Keep a pivot pin in place. The pin carries a vehicle's suspension arm between two upright steel plates and must neither walk out nor turn.

Take the pin's axis at the outer plate's outside face as datum.
- The pin is 20 mm in diameter, ends flush with that face and has an M8 thread in its centre.
- The plate is 10 mm thick, with an M8 through thread 32 mm straight above the axis.
- The pin carries up to about 4.3 kN across its axis, in an emergency stop. Friction in the bushes can drag it round with about 4.3 N m. Side thrust from the arm goes into the plates, not the pin.
- A frame tube lies 78 mm above the axis and the floor plate 50 mm below.
- Near the floor, indoors, with some dirt and damp.
- 400 a year, two per vehicle. Fitters remove it to change the bushes.

Two threads 32 mm apart, on faces that are flush, call for nothing more than a flat link. It is laser-cut from 6 mm S235, tumbled to take off the burr, and zinc-plated against damp.

The outline is a slot shape 26 mm wide and 58 mm long, with a 9 mm hole at each end. The width leaves 8.5 mm of metal beside each hole and covers the whole end of the 20 mm pin, so the link also stops the pin from passing outward.

One screw clamps the link to the pin, the other to the plate, so the pin cannot move inward either. Turning is held by the clamped faces: an M8 screw at about 15 kN, with friction of 0.15 at a 5 mm radius, holds 11 N m against 4.3.

With 6 mm under its head, an M8 × 16 screw reaches 10 mm into the plate and ends flush behind it.

The part in FreeCAD (millimetres):

```python
"""Pin keeper. Screwed to the pin's end and to the outer cheek."""

import FreeCAD as App
import Part
from FreeCAD import Vector

KEEPER_W = 26
KEEPER_T = 6
KEEPER_PITCH = 32
CLEAR = {3: 3.4, 4: 4.5, 5: 5.5, 6: 6.6, 8: 9, 10: 11, 12: 13.5}

r = KEEPER_W / 2
outline = Part.Wire([
    Part.LineSegment(Vector(r, 0, 0), Vector(r, KEEPER_PITCH, 0)).toShape(),
    Part.Arc(Vector(r, KEEPER_PITCH, 0), Vector(0, KEEPER_PITCH + r, 0), Vector(-r, KEEPER_PITCH, 0)).toShape(),
    Part.LineSegment(Vector(-r, KEEPER_PITCH, 0), Vector(-r, 0, 0)).toShape(),
    Part.Arc(Vector(-r, 0, 0), Vector(0, -r, 0), Vector(r, 0, 0)).toShape(),
])
keeper = Part.Face(outline).extrude(Vector(0, 0, KEEPER_T))

for y in (0, KEEPER_PITCH):
    keeper = keeper.cut(Part.makeCylinder(CLEAR[8] / 2, KEEPER_T + 2, Vector(0, y, -1)))

result = keeper
Part.show(result)
```
